- Two of these hold up a control cabinet, which touches nothing else. 80 are needed a year.
- Each stands on a 4 mm steel deck, directly behind the cabinet's flat back. The pair's centre lines are 380 mm apart.
- Measured up from the deck, M6 screws come through the cabinet's back at 218 and 438 mm. They are put in from inside the cabinet, and nobody can reach behind with a spanner.
- Cabinet and switchgear weigh about 25 kg, with their weight some 125 mm in front of the back. An operator may push on the buttons with 200 N, about 300 mm above the deck.
- Cables pass behind, so 65 mm is free from the cabinet's back.
- Dry, under a roof, close to a running motor.

Two posts share about 37 N·m forwards from the cabinet's overhang; a push on the buttons gives 60 N·m the other way. Even added up, that is only some 49 N·m each. A 50 x 50 x 3 mm square tube has a section modulus near 7.9 cm³, so the stress is only about 6 MPa. The size is chosen for a broad foot to weld to the thin deck and a flat face for the cabinet, and it leaves 15 mm to the cables.

S235 tube is sawn square to 520 mm, which puts 82 mm above the upper screw. Since nobody can hold a nut behind the cabinet, the front wall has two 9 mm holes for M6 rivet nuts, at 218 and 438 mm. They are countersunk so that the nuts lie flush and the cabinet's back seats on the tube itself. The tube is painted with the frame after welding.

The model, in build123d:

```python
"""Cabinet post. It stands along z with its mid-length at the origin, so the deck is at z = -260; +x faces the cabinet."""

from math import cos, radians, sin
from build123d import *

SIDES = (-1, 1)
X, Y, Z = Vector(1, 0, 0), Vector(0, 1, 0), Vector(0, 0, 1)
RIVET_HOLE = 9
RIVET_HEAD = 10
LENGTH = 1600
HEIGHT = 1720
TUBE, TUBE_WALL, TUBE_R = 50, 3, 5
LEG_Y = (TUBE / 2, LENGTH - TUBE / 2)
PANEL_Z = 910
PANEL_MID = (HEIGHT + PANEL_Z) / 2
END_SCREW_X = [244 * (k - 2.5) for k in range(6)]
END_SCREW_Z = [180 * (k - 1.5) for k in range(4)]
SIDE_SCREW_Y = [280 * (k - 2.5) for k in range(6)]
SIDE_SCREW_Z = [204 * (k - 1.5) for k in range(4)]
ROOF_SCREW_Y = [400 * (k - 1.5) for k in range(4)]
DECK_T = 4
DECK_Z = PANEL_Z + TUBE + DECK_T
CABINET_Z = 1307
DIN_RAIL_V = (95, -125)
POST_LENGTH = 520
REEL_Y = 1190
CLEAT_SCREW_V = (-13, 13)
WALL_X, WALL_T = 237, 4
FENDER_Y = (535, 1410)
FENDER_MID = sum(FENDER_Y) / 2
PIPE_X = 292
CLAMP_SPAN = 33
CLAMP_Y = FENDER_MID - 680
HOOD_R = 134
GUARD_U, GUARD_KNEE, GUARD_SLOPE, GUARD_T = -122, 21, 51.5, 3
GUARD_SCREW_X = [104 * (k - 3.5) for k in range(8)]
GUARD_SCREW_EDGE = 13


def place(x=0, y=0, z=0, way=Z, across=None):
    """A place whose own z points along way."""
    return Plane((x, y, z), x_dir=across, z_dir=way).location


SLOPE_LENGTH = HOOD_R - GUARD_U * cos(radians(GUARD_SLOPE)) - GUARD_KNEE * sin(radians(GUARD_SLOPE))
LOWER_FACE = place(GUARD_U, GUARD_KNEE, 0, -X, Z)
UPPER_FACE = LOWER_FACE * Rot(GUARD_SLOPE - 90, 0, 0)
GUARD_EDGE_SCREWS = [face * Pos(x, s) for face, s in ((LOWER_FACE, GUARD_SCREW_EDGE - HOOD_R - GUARD_KNEE), (UPPER_FACE, SLOPE_LENGTH - GUARD_SCREW_EDGE)) for x in GUARD_SCREW_X]


def corner_r(wall):
    return TUBE_R - TUBE_WALL + wall


def box_section(w=TUBE, h=TUBE, wall=TUBE_WALL):
    with BuildSketch() as sketch:
        RectangleRounded(w, h, corner_r(wall))
        RectangleRounded(w - 2 * wall, h - 2 * wall, corner_r(wall) - wall, mode=Mode.SUBTRACT)
    return sketch.sketch


def rivet_holes(spots):
    """Through a 3 wall, countersunk so that the rivet nut lies flush."""
    with Locations(*spots):
        CounterSinkHole(RIVET_HOLE / 2, RIVET_HEAD / 2, 2 * TUBE_WALL, 90)


def at_height(spots, z, way=Z):
    return [place(u, v, z, way) for u, v in spots]


def leg_holes(side):
    return [place(0, -TUBE / 2, PANEL_MID + v, -Y) for v in END_SCREW_Z] + [place(side * TUBE / 2, 0, PANEL_MID + v, X * side) for v in SIDE_SCREW_Z]


def tube_holes(outside, top=()):
    """Places on the outer (+x) and upper (+y) walls of a tube along z."""
    return [place(TUBE / 2, 0, s, X) for s in outside] + [place(0, TUBE / 2, s, Y) for s in top]


RIVET_NUTS = {
    "Leg": leg_holes(1), "Opposite leg": leg_holes(-1), "Panel rail": tube_holes(END_SCREW_X), "Deck rail": tube_holes(SIDE_SCREW_Y), "Roof rail": tube_holes(SIDE_SCREW_Y, ROOF_SCREW_Y),
    "Reel beam": [place(0, -TUBE / 2, REEL_Y - LEG_Y[1] - v, -Y) for v in CLEAT_SCREW_V], "Rear rail": tube_holes(END_SCREW_X[1:-1]), "Rail stub": tube_holes([0]),
    "Cabinet post": tube_holes([CABINET_Z + v - DECK_Z - POST_LENGTH / 2 for v in DIN_RAIL_V]),
    "Fender": at_height([(PIPE_X - WALL_X - WALL_T + i * CLAMP_SPAN / 2, j * CLAMP_Y) for j in SIDES for i in SIDES], 0),
    "Hood": [at * Pos(0, 0, -GUARD_T) for at in GUARD_EDGE_SCREWS]}
length = POST_LENGTH
holes = RIVET_NUTS["Cabinet post"]

with BuildPart() as part:
    extrude(box_section(), length / 2, both=True)
    if holes:
        rivet_holes(holes)

result = part.part
```
